The motor's half of a flexible coupling passes 1.8 N m peak, both ways, to a like-sized three-jaw half, 42 mm across, through a rubber spider with six arms 5 mm thick and a middle that fits within 22 mm. It goes on a 12 mm shaft that ends 15.5 mm ahead of a shoulder; a 4 × 4 × 12 key is centred 7.5 mm ahead of that shoulder and its top stands 7.5 mm from the axis. The coupling takes 200 N radially, may reach 31 mm ahead of the shoulder, must come off for service, and is needed 1,000 times a year.

The loads are small: at the jaws' mean radius of 16 mm, 1.8 N m is 113 N shared by three. Free-cutting steel is strong enough and holds a thread well. The hub is turned from bar, then the gaps are milled and the keyway is broached, with no mould or die to pay for.

Each jaw is a 60 degree sector whose flanks stand back 2.5 mm. With the same on the other half, 5 mm is left for each spider arm. The jaws are 8.5 mm high round a 22 mm recess for the spider's middle.

The body is 16 mm long, which covers the whole shaft end. The keyway reaches 7.8 mm from the axis, 0.3 mm over the key. The set screw's hole is wider than the key and takes 4.5 mm out of the middle of the 8 mm that the key's straight side bears on, so 1.5 mm × 3.5 mm carries 300 N, or 57 MPa, which the steel still bears with ease. An M6 set screw hole, 7.5 mm from the rear face, points at the middle of the key, so the screw never marks the shaft.

CAD program (FreeCAD, mm):

```python
"""Jaw hub."""

import math
import FreeCAD as App
import Part
from FreeCAD import Vector

EDGE, LEAD = 0.3, 0.5  # broken edges and lead-in chamfers
HUB_AT = -3.5
HUB_D, HUB_L, HUB_BORE, JAWS, JAW_H, JAW_BORE, JAW_SETBACK = 42, 16, 12, 3, 8.5, 22, 2.5
KEY_W = 4
KEY_AT = -11
KEYWAY_TO = 7.8
SET_SCREW = (6, 12)  # it bears on the key


def polar(r, bearing):
    return r * math.cos(math.radians(bearing)), r * math.sin(math.radians(bearing))


def rotated(point, bearing):
    c, s = polar(1, bearing)
    return point[0] * c - point[1] * s, point[0] * s + point[1] * c


def half_section(points):
    """The face that a turned piece is revolved from; points are (diameter, z)."""
    corners = [Vector(d / 2, 0, z) for d, z in points]
    return Part.Face(Part.makePolygon(corners + corners[:1]))


def gap_outline():
    """The gap between two jaws, about x: each flank stands back from a radial line."""
    angle = 90 / JAWS
    side = [(-JAW_SETBACK / math.sin(math.radians(angle)), 0), rotated((HUB_D, JAW_SETBACK), angle)]
    return [side[0], (side[1][0], -side[1][1]), side[1]]


hub = half_section([
    (HUB_BORE, LEAD), (HUB_BORE + 2 * LEAD, 0), (HUB_D - 4 * LEAD, 0), (HUB_D, 2 * LEAD), (HUB_D, HUB_L + JAW_H - EDGE), (HUB_D - 2 * EDGE, HUB_L + JAW_H),
    (JAW_BORE, HUB_L + JAW_H), (JAW_BORE, HUB_L), (HUB_BORE + 2 * EDGE, HUB_L), (HUB_BORE, HUB_L - EDGE)]).revolve(Vector(0, 0, 0), Vector(0, 0, 1), 360)

corners = [Vector(x, y, HUB_L) for x, y in gap_outline()]
gap = Part.Face(Part.makePolygon(corners + corners[:1])).extrude(Vector(0, 0, JAW_H))
for i in range(JAWS):
    hub = hub.cut(gap.rotated(Vector(0, 0, 0), Vector(0, 0, 1), i * 360 / JAWS))
hub = hub.removeSplitter()

hub = hub.cut(Part.makeBox(KEYWAY_TO, KEY_W, HUB_L, Vector(0, -KEY_W / 2, 0)))
hub = hub.cut(Part.makeCylinder(SET_SCREW[0] / 2, HUB_D / 2, Vector(KEY_W, 0, HUB_AT - KEY_AT), Vector(1, 0, 0)))  # M6

result = hub.removeSplitter()
Part.show(result)
```
